Between a robot vacuum's removable dust bin and its fan there is a 3.5 mm gap that must not leak at 1 kPa of suction. The fan ends in a flat ring, 29.1 mm inside and 42 mm outside, and the bin's wall opposite has a 28 mm hole on the same axis, give or take 0.5 mm; both faces are parallel, and the bin slides in across them. The seal stays on the fan, should also nudge the bin forward against its stop with a few newtons, and is needed 100,000 times a year.

A bin that slides in sideways would catch on a stiff rubber lip, so I use a plain ring of soft polyurethane sealing foam, cut on a steel-rule die and glued to the fan's flat.

The ring follows that flat: 42 mm outside, and 30 mm inside, about 0.4 mm back from the flat's inner edge. The bore is 1 mm larger all round than the bin's hole, so with 0.5 mm of misalignment the foam still doesn't hang into the air stream.

It is 5 mm thick and squeezed to 3.5 mm, by 30%. Foam of this kind presses with about 5 kPa there, well above the 1 kPa it seals. That shuts the faces only: ordinary open-celled foam would still let air through the ring's 6 mm of width, so the order must name a fine-celled sealing grade that is airtight at 30% squeeze and 1 kPa, and as soft as this. Over 679 mm² the 5 kPa makes 3.4 N, enough to push the bin to its stop and little enough to slide it in by hand.

CAD program (FreeCAD, mm):

```python
"""Fan seal."""

import FreeCAD as App
import Part
from FreeCAD import Vector

BIN_OUTLET_D = 28

FAN_SEAL_T = 5
SNOUT_R = 21

seal = Part.makeCylinder(SNOUT_R, FAN_SEAL_T)
seal = seal.cut(Part.makeCylinder((BIN_OUTLET_D + 2) / 2, FAN_SEAL_T))

result = seal
Part.show(result)
```
